- Pivot for a hand-set camera arm on an indoor trainer for infants. The arm's collar clamps on the pin and turns against friction, so the pin itself must not turn.
- Distances run along the pin from a stop lip in the rear lug.
- Rear lug: bore 27.2 mm from 0 to 17. A rib 3.6 mm wide crosses the bore and stands 3 mm proud of the lip, with its tip chamfered over 0.8 mm. A cross hole for a 3.5 mm screw lies at 9, square to the rib.
- Arm collar: bore 27 mm from 21.5 to 54.5.
- Front lug: bore 27.2 mm from 59 to 79. The pin goes in from this end.
- The collar slips at about 2 N·m.
- Wiped with disinfectant; 20 a year.

Bores of 27 and 27.2 mm suit ordinary 3/4 inch PVC pipe: 26.7 mm outside, with a 2.9 mm wall. The outside needs no machining, the plastic grips well under a clamp, and disinfectant does it no harm. The pin is sawn to 85 mm and faced, so it fills both lugs and stands 6 mm out at the front.

Friction in the collar tries to turn the pin. A notch 4 mm wide and 3.5 mm deep across its rear end drops over the rib. At 2 N·m the two sides of the notch carry 2000 / 23.8 = 84 N each. On 2.9 × 2.2 mm of flank, less 0.5 mm² for the chamfer on the pin's end, that is 14 MPa, about a quarter of what PVC bears.

A 3.8 mm hole across the pin, 9 mm from the notched end, takes the screw that keeps it in. The notch sets the hole's direction, so the two line up without trial. Both ends have a 1 mm chamfer, which leads the pin through three bores in a row.

The model, in CadQuery:

```python
"""Hinge pin. It stands on its notched end."""

import cadquery as cq

PIN_D = 26.7
PIN_WALL = 2.9
PIN_L = 85
LUG_IN = 21
LUG_T = 20
PIN_CHAMFER, PIN_NOTCH, LUG_LIP = 1, (4, 3.5), 3  # the pin stops on a lip in the rear lug, and a rib there enters its notch
UP = (True, True, False)

PIN_SCREW_Y = LUG_IN + 8
PIN_HOLE = 3.8
PIN_SEAT_Y = LUG_IN + LUG_T - LUG_LIP

pin = (
    cq.Workplane("XY")
    .circle(PIN_D / 2)
    .extrude(PIN_L)
    .faces("<Z or >Z")
    .edges()
    .chamfer(PIN_CHAMFER)
    .faces(">Z")
    .workplane()
    .hole(PIN_D - 2 * PIN_WALL)
)
notch = cq.Workplane("XY").box(PIN_D + 2, *PIN_NOTCH, centered=UP)
screw_hole = (
    cq.Workplane("XZ")
    .center(0, PIN_SEAT_Y - PIN_SCREW_Y)
    .circle(PIN_HOLE / 2)
    .extrude(PIN_D, both=True)
)

result = pin.cut(notch).cut(screw_hole)
```
